Two ring-shaped guide discs, each 3 mm thick, hold the vials upright in a sampler's carousel. They must sit parallel, 30 mm from the top of one to the top of the other. Design the piece that keeps them apart; six are used, so 900 a year.

They stand on a 116 mm radius. The discs' inner edge is at 100 mm, and the nearest bottle hole begins at 133.5 mm. Each disc has a 4.5 mm hole at every position.

From below, an M4 screw passes through clearance holes in the lower disc and the parts under it, and reaches 9 mm past that disc's top face. It has no other nut, so this piece must clamp them. From above, an M4 × 10 screw holds the upper disc. The upper disc must come off without loosening the lower one. Loads are small: the discs only steady the vials and are used to lift the loaded carousel, about 4 kg. Solvent may drip on it.

The pitch less one disc gives the length: 30 - 3 = 27 mm. At 900 a year this is a plain bar job, so it is 10 mm drawn 6061 aluminium, faced to length, drilled and tapped on the lathe.

Each end has its own M4 thread, 10 mm deep. The lower screw uses 9 mm and the upper one 7 mm, so they never meet, and the upper disc comes off while the lower stack stays clamped.

The 3.3 mm tapping hole runs right through, so one drilling serves both threads. A 10 mm diameter leaves 3 mm of wall round the thread and a seat well wider than the discs' 4.5 mm holes. It also stays far from the inner edge and the bottle holes.

Both ends have a 0.5 mm chamfer. Black anodising protects the outside from drips.

The part in CadQuery (millimetres):

```python
"""Long spacer."""

import cadquery as cq

PORT = 6.35  # 1/4-28 UNF flat-bottom fluid port
CORE = {3: 2.5, 4: 3.3, 5: 4.2, 6: 5, PORT: 5.5}
edge = 0.5  # lead-in chamfer
guide_t = 3
guide_pitch = 30
spacer_d = 10
spacer_thread = 10
long_spacer = guide_pitch - guide_t

spacer = (
    cq.Workplane("XY")
    .circle(spacer_d / 2)
    .extrude(long_spacer)
    .faces("<Z or >Z")
    .edges()
    .chamfer(edge)
    .faces(">Z")
    .workplane()
    .hole(CORE[4])
    .faces(">Z")
    .workplane()
    .hole(4, spacer_thread)
    .faces("<Z")
    .workplane()
    .hole(4, spacer_thread)
)

result = spacer
```
